- This is the lower cover and battery bay of a toy quadcopter; 200,000 a year.
- Origin: middle of the crosswise axle, x along it, nose toward -y, z up.
- The upper shell meets it on a plane through z -2.6 at y 0, falling 2.5° toward the nose. Half outline: (0, -17.9), (6.8, -16.8), (12.4, -13.4), (12.7, -6), (11.6, -1), (11, 12).
- 1.4 mm screws with 2.7 mm heads enter from below at (0, -16) and (±7.8, 16).
- Cell: 18 wide, 7 high, 24 to 24.5 long, 5.8 g. It slides in from the tail to y -13.5. A child changes it without tools; it must stay put in flight.
- Above the cell, the frame's deck at z -3.5 carries a 1.5 mm foam pad that wants 0.5 mm of squeeze.
- Frame arms, 2.8 mm wide, leave at 45°, undersides at z -4.
- Two 1.6 mm lights shine forward at x ±4.2, z -6.5.

Deck, squeezed pad and cell put the bay's floor at -3.5 - 1.0 - 7 = -11.5 mm. With a 1 mm wall, the underside lies at -12.5 mm. ABS suits a visible shell with a moulded spring, and the tail stays open for the cell.

A tongue 6 mm wide is slit free from the floor. Its 0.8 mm catch starts 24.5 mm behind the front stop, so the longest cell fits. Bending it down by 0.8 mm at 10.3 mm from its root strains it 1.5 × 1 × 0.8 / 10.3² = 1.1 %. The catch's 45° face lets go when a thumb in the 9 × 10 mm floor window pushes the cell toward the tail.

The nose screw lies in a groove under the chin; the wall round it carries the cell's stop. Two ears beside the bay take the tail screws. The 2.2 × 3 mm light windows face forward, across the mould's opening, but need no slide. The chin's wall is raked 24°, so over a window's height it runs back 3 × tan 24° = 1.34 mm, more than its own depth of 1 / cos 24° = 1.09 mm, and the mould's two halves meet in the window.

The part in CadQuery (millimetres):

```python
"""Belly shell."""

import math
import cadquery as cq

DRAFT = 1
SLIGHT_DRAFT = 0.55
PLAY = 0.15  # beside the arms
MOTOR_PITCH = 40.5
MOTOR_REACH = MOTOR_PITCH / math.sqrt(2)
ARM_W = 2.8
ARM_BOTTOM = -4
CELL_LONGEST = 24.5
CELL_FRONT = -13.5  # here the cell balances the body on the axle
SCREW_CLEAR = 1.6
WALL = 1
SEAM_Z, SEAM_SLOPE = -2.6, 2.5
SEAM = cq.Plane((0, 0, SEAM_Z), (1, 0, 0), (0, -math.tan(math.radians(SEAM_SLOPE)), 1))
SIDE = [(0, -17.9), (6.8, -16.8), (12.4, -13.4), (12.7, -6), (11.6, -1), (11, 12)]  # half the plan, from the nose
BELLY_TAIL = [(11, 24)]
CORNER_R = 1.4
EAVE_X = 13.4
NOSE_SCREW, TAIL_SCREWS, LUG_T = (0, -16), [(-7.8, 16), (7.8, 16)], 1.1
SHELL_SCREWS = [NOSE_SCREW, *TAIL_SCREWS]
NOTCH_FROM, NOTCHES = 9.7, [(-10.9, 3), (10.5, 5.3)]  # y and length; the side walls end square at the arms
BELLY_Z, BILGE_W, BILGE_H, CHIN, NOSE_RAKE = -12.5, 3.5, 3.6, 2, 3
BAY_END, BAY_HALF, EAR_FROM, EAR_END = 13.3, 9.4, 6.1, 17.8
BAY_MOUTH = cq.Plane((0, BAY_END, SEAM_Z), (1, 0, 0), (0, 1, -math.tan(math.radians(3))))
TAIL_PROFILE = [(12.8, -13), (16.2, -9), (EAR_END, -4)]
TONGUE_W, TONGUE_ROOT, TONGUE_SLIT = 6, 1.5, 1.2
CATCH_H, CATCH_LAND, CATCH_RAMP = 0.8, 0.3, 1.5  # the sprung catch behind the cell; its 45 degree face lets go when the cell is pushed
THUMB_WINDOW, THUMB_Y = (9, 10), -6  # through this the cell is pushed out
SCOOP_HALF, SCOOP_TOP, SCOOP_RAKE = 6.3, (-17.5, -4.3), 24  # the middle of the chin is raked back from this y and height
GROOVE_D, NOSE_WINDOW, NOSE_WINDOW_X, NOSE_WINDOW_Z = 3, (2.2, 3), 3.8, -7.2
CELL_STOP = (2.4, 0.7, 10)  # the flat that the cell meets
FLOOR_Z = BELLY_Z + WALL
FAR = 60
UP = (True, True, False)


def tan(degrees):
    return math.tan(math.radians(degrees))


def mirrored(half):
    """The whole outline from its +x half."""
    return [*half, *((-x, y) for x, y in half[::-1] if x)]


def inset(outline, by):
    """An anticlockwise outline with every side moved inward."""
    corners = [cq.Vector(*p) for p in outline]
    normals = [cq.Vector(0, 0, 1).cross(b - a).normalized() for a, b in zip(corners, corners[1:] + corners[:1])]
    moved = [p + (m + n) * (by / (1 + m.dot(n))) for p, m, n in zip(corners, normals[-1:] + normals, normals)]
    return [(p.x, p.y) for p in moved]


def behind(plane, offset=0):
    """All the space on the back of a plane."""
    return cq.Workplane(plane).workplane(offset=offset).rect(4 * FAR, 4 * FAR).extrude(-2 * FAR)


def seam_height(y):
    return SEAM_Z + y * tan(SEAM_SLOPE)


def screw_seat(y):
    """Height at which the head of a shell screw bears."""
    return seam_height(y) - LUG_T


def arm_notches():
    """The room of the four arms where they cross the seam; it runs out upward."""
    level = cq.Workplane("XY", origin=(0, 0, ARM_BOTTOM))
    notches = level.polarArray(MOTOR_REACH - 11, 45, 360, 4).box(9, ARM_W + 2 * PLAY, 6, centered=UP)
    for y, length in NOTCHES:
        x = NOTCH_FROM + 2
        notches = notches.union(level.pushPoints([(-x, y), (x, y)]).box(4, length, 6, centered=UP))
    return notches


def hull(depth):
    """The belly's plain form, depth under its skin: drafted sides, a raked nose and a round bilge."""
    plan = inset(mirrored(SIDE + BELLY_TAIL), depth)
    half, nose, tail = max(x for x, _ in plan), plan[0][1], max(y for _, y in plan)
    turn = BELLY_Z + BILGE_H
    levels = [(turn * k / 6 + 1 - k / 6, 0) for k in range(7)]
    levels += [(turn - (BILGE_H - depth) * math.sin(math.radians(a)) / math.sin(math.radians(80)), 1 - math.cos(math.radians(a))) for a in (20, 40, 60, 80)]
    sections = []
    for z, curl in levels:
        narrow = (SEAM_Z - z) * tan(1.5 * DRAFT) + (BILGE_W - depth) * curl
        short = (seam_height(nose) - z) * tan(NOSE_RAKE) + (CHIN - depth) * curl
        points = [cq.Vector(x * (1 - narrow / half), y + short * (tail - y) / (tail - nose), z) for x, y in plan]
        level = cq.Face.makeFromWires(cq.Wire.makePolygon(points, close=True))
        sections.append(level.fillet2D(CORNER_R - depth / 2, level.Vertices()).outerWire())
    return cq.Workplane(obj=cq.Solid.makeLoft(sections))


def chin_scoop(grow):
    """What is raked away under the nose, between its cheeks."""
    rake = cq.Plane((0, *SCOOP_TOP), (1, 0, 0), (0, 1, tan(SCOOP_RAKE)))
    return (
        cq.Workplane("XZ")
        .polyline(mirrored([(SCOOP_HALF + grow + 0.3, BELLY_Z - 1), (SCOOP_HALF + grow, 2)]))
        .close()
        .extrude(FAR)
        .intersect(behind(rake, grow))
    )


def belly_room(depth):
    """The room for the frame and the cell, which ends at the tail's ears."""
    return hull(depth).cut(chin_scoop(depth)).intersect(behind(BAY_MOUTH))


def nose_groove(grow, top):
    """The recess in which the nose screw's head lies; it is open to the front and below."""
    x, y = NOSE_SCREW
    width = GROOVE_D + 2 * grow
    return (
        cq.Workplane("XY", origin=(x, y - GROOVE_D, top))
        .slot2D(2 * GROOVE_D + width, width, 90)
        .extrude(BELLY_Z - 1 - top, taper=-SLIGHT_DRAFT)
    )


def nose_windows():
    return (
        cq.Workplane("XZ", origin=(0, CELL_FRONT - 0.5, 0))
        .pushPoints([(-NOSE_WINDOW_X, NOSE_WINDOW_Z), (NOSE_WINDOW_X, NOSE_WINDOW_Z)])
        .rect(*NOSE_WINDOW)
        .extrude(6)
        .edges("|Y")
        .fillet(0.4)
    )


ear = screw_seat(TAIL_SCREWS[0][1])
tail_cut = (
    cq.Workplane("YZ")
    .moveTo(*TAIL_PROFILE[0])
    .threePointArc(*TAIL_PROFILE[1:])
    .lineTo(EAR_END + 0.2, 2)
    .lineTo(FAR, 2)
    .lineTo(FAR, TAIL_PROFILE[0][1])
    .close()
    .extrude(EAVE_X, both=True)
)
belly = hull(0).cut(tail_cut).cut(chin_scoop(0)).cut(belly_room(WALL))

# The open tail, with an ear for a screw at each side
bay = (
    cq.Workplane("XZ")
    .polyline(mirrored([(BAY_HALF + 0.15, BELLY_Z - 1), (BAY_HALF, ear), (EAR_FROM, ear), (EAR_FROM, 2)]))
    .close()
    .extrude(-FAR)
    .cut(behind(BAY_MOUTH))
)
belly = belly.cut(bay)

# A tongue of the floor, whose catch springs up behind the cell
slits = (
    cq.Workplane("XY", origin=(0, TONGUE_ROOT, BELLY_Z - 1))
    .rarray(TONGUE_W + TONGUE_SLIT, 1, 2, 1)
    .box(TONGUE_SLIT, FAR / 4, WALL + 2, centered=(True, False, False))
)
foot = CELL_FRONT + CELL_LONGEST
crest, tip = foot + CATCH_H, foot + CATCH_H + CATCH_LAND + CATCH_RAMP
catch = (
    cq.Workplane("YZ")
    .polyline([(foot - 1, BELLY_Z), (tip, BELLY_Z), (tip, FLOOR_Z - 0.1), (crest + CATCH_LAND, FLOOR_Z + CATCH_H), (crest, FLOOR_Z + CATCH_H), (foot, FLOOR_Z),
               (foot - 1, FLOOR_Z)])
    .close()
    .extrude(TONGUE_W / 2, both=True)
)
thumb_window = (
    cq.Workplane("XY", origin=(0, THUMB_Y, BELLY_Z))
    .rect(*THUMB_WINDOW)
    .extrude(2 * WALL)
    .edges("|Z")
    .fillet(2.5)
)
belly = belly.cut(slits).union(catch).cut(thumb_window)

# Wall round the nose screw's groove, with the flat that stops the cell
cell_stop = cq.Workplane("XY", origin=(0, CELL_FRONT - CELL_STOP[1], BELLY_Z)).box(*CELL_STOP, centered=(True, False, False))
fittings = nose_groove(WALL - 0.15, 0).union(cell_stop).intersect(belly_room(WALL / 2))
screw_holes = (
    cq.Workplane("XY")
    .pushPoints([(x, y, screw_seat(y) - 0.1) for x, y in SHELL_SCREWS])
    .cylinder(2 * LUG_T, SCREW_CLEAR / 2, centered=UP)
)
belly = (
    belly.union(fittings)
    .cut(nose_groove(0, screw_seat(NOSE_SCREW[1])))
    .cut(screw_holes)
    .cut(nose_windows())
    .cut(arm_notches())
    .intersect(behind(SEAM))
)

result = belly
```
